Cutting dust and stray fingers must be kept away from a torch lifter's moving carriage and its motor. Datum: mounting face, and outer face of the motor-side plate (x = 0, frame toward +x). In service +x points down.

- Two end plates, 125 mm wide and 80 mm high, upper corners cut off by 10 mm at 45°. Their outer faces are at x = 0 and 292.
- M3 threads in the plates' sides at x = 4 and 288, heights 20 and 52 mm.
- The motor stands out to x = -105, inside a 60 mm square centred 45 mm high.
- A cable plug, 15 mm across, stands out to x = -30.5, 49 mm to one side, 63 mm high. Its ring must be turned by hand with the cover on.
- Carriage: 123 mm wide, passes between the plates.
- The cover must come off for service.
- 800 a year.

One sheet can do most of this: a channel that follows the end plates and runs on over the motor. It is 400 mm long, from x = -108 to 292, so it ends 3 mm beyond the motor.

The blank of 1.5 mm 5052-H32, which bends without cracking, is laser cut with its holes and window. Four bends of 45° follow the plates' cut corners, and black powder coating finishes it. No tool of its own is needed.

The inside stands 0.3 mm off the plates, and the lower edges 1 mm off the mounting face, so the cover never carries the frame. Holes of 4 mm for the eight M3 screws take up the scatter of two bends.

A window of 52 × 42 mm in the wall beside the plug lets fingers reach its ring. The channel's motor end faces up in service. Left open, it would let falling dust and fingers in to the motor through about 125 × 79 mm, so a flap closes it. The flap is as wide as the channel, 128.6 mm, reaches down as far as the walls and has its upper corners cut like the plates'. A fifth bend, of 90° and 100 mm long, turns it down from the top, 1.5 mm outside the walls' ends and 4.5 mm clear of the motor. A 10 mm notch in its lower edge lets the plug's cable out. It lies 14 mm to the side of the motor's case, so dust that falls past the cable misses the motor. Through the window fingers can still touch the motor's case, but nothing that moves, and dust can blow in. That fails the need, so the window needs a lid of the same sheet, from x = -66 to 0 and from 18 to 68 mm high. Two M3 thumb screws at x = -60, 28 and 58 mm high, hold it, in press nuts in the wall. The nuts go in before the coating, with their threads plugged. With the lid off and the cover on, the ring can still be turned by hand.

The channel has no back, and the frame's base doesn't reach behind the motor. The machine's face must run on there to x = -111; where it ends sooner, a 3 mm plate clamped under the frame must do so. The model below is the cover alone. The lid, with two holes of 3.4 mm, and the plate, 403 × 129 mm so that it lies under the whole frame, are separate pieces and are asked of their designers. Without them dust and fingers still get in through the window and the back.

CAD program (CadQuery, mm):

```python
"""Cover. Built where it sits on the frame."""

from math import pi, tan
import cadquery as cq

FRAME_L, FRAME_W, FRAME_H = 292, 125, 80
PLATE_T = 8
CORNER = 10
COVER_SCREW_Z = (20, 52)
COVER_L, COVER_T, COVER_R, COVER_PLAY, COVER_LIFT = 400, 1.5, 1.5, 0.3, 1
COVER_HOLE = 4  # takes up the scatter of two bends
WINDOW_X, WINDOW_Z, WINDOW_L, WINDOW_H, WINDOW_R = -28, 43, 52, 42, 8  # for the fingers, in the side wall by the plug
FLAP_BEND = 100  # stays on the flat of the top, clear of the bends beside it
NOTCH_Y, NOTCH = 49, 10  # for the plug's cable, in the flap's lower edge
LID_NUT_X, LID_NUT_Z, LID_NUT_HOLE = -60, (28, 58), 4.25  # M3 press nuts for the window's lid


def cover_line(offset):
    """The corners of the cover's section, that far outside the end plates."""
    side, top, slant = FRAME_W / 2 + offset, FRAME_H + offset, offset * tan(pi / 8)
    half = [(side, COVER_LIFT), (side, FRAME_H - CORNER + slant), (FRAME_W / 2 - CORNER + slant, top)]
    return half + [(-y, z) for y, z in reversed(half)]


def cover_block(line, radius):
    """A solid block as long as the cover, rounded at the bends."""
    return (
        cq.Workplane("YZ", origin=(FRAME_L - COVER_L, 0, 0))
        .polyline(line).close()
        .extrude(COVER_L)
        .edges("|X and (not <Z)").fillet(radius)
    )


COVER_HOLES = [(x, z) for x in (PLATE_T / 2, FRAME_L - PLATE_T / 2) for z in COVER_SCREW_Z]

inside, outside = cover_line(COVER_PLAY), cover_line(COVER_PLAY + COVER_T)
window = cq.Sketch().rect(WINDOW_L, WINDOW_H).vertices().fillet(WINDOW_R)

cover = cover_block(outside, COVER_R + COVER_T).cut(cover_block(inside, COVER_R))
cover = (
    cover.copyWorkplane(cq.Workplane("XZ", origin=(0, FRAME_W, 0)))
    .pushPoints(COVER_HOLES)
    .circle(COVER_HOLE / 2)
    .cutBlind(2 * FRAME_W)
)
cover = (
    cover.copyWorkplane(cq.Workplane("XZ", origin=(WINDOW_X, FRAME_W, WINDOW_Z)))
    .placeSketch(window)
    .cutBlind(FRAME_W)
)
cover = (
    cover.copyWorkplane(cq.Workplane("XZ", origin=(0, FRAME_W, 0)))
    .pushPoints([(LID_NUT_X, z) for z in LID_NUT_Z])
    .circle(LID_NUT_HOLE / 2)
    .cutBlind(FRAME_W)
)

# The flap over the motor end: first its bend, then its flat
bend_x, bend_z, bend_r = FRAME_L - COVER_L, FRAME_H + COVER_PLAY - COVER_R, COVER_R + COVER_T
bend = (
    cq.Workplane("XZ", origin=(bend_x, 0, bend_z))
    .circle(bend_r)
    .circle(COVER_R)
    .extrude(FLAP_BEND / 2, both=True)
    .intersect(
        cq.Workplane(origin=(bend_x - bend_r, 0, bend_z))
        .box(bend_r, FLAP_BEND, bend_r, centered=(False, True, False))
    )
)
flap = (
    cq.Workplane("YZ", origin=(bend_x - bend_r, 0, 0))
    .polyline(outside).close()
    .extrude(COVER_T)
    .cut(
        cq.Workplane(origin=(bend_x - bend_r, 0, bend_z))
        .box(COVER_T, 2 * FRAME_W, FRAME_H, centered=(False, True, False))
    )
    .cut(
        cq.Workplane(origin=(bend_x - bend_r, NOTCH_Y, COVER_LIFT))
        .box(COVER_T, NOTCH, 2 * NOTCH, centered=(False, True, True))
    )
)

result = cover.union(bend).union(flap)
```
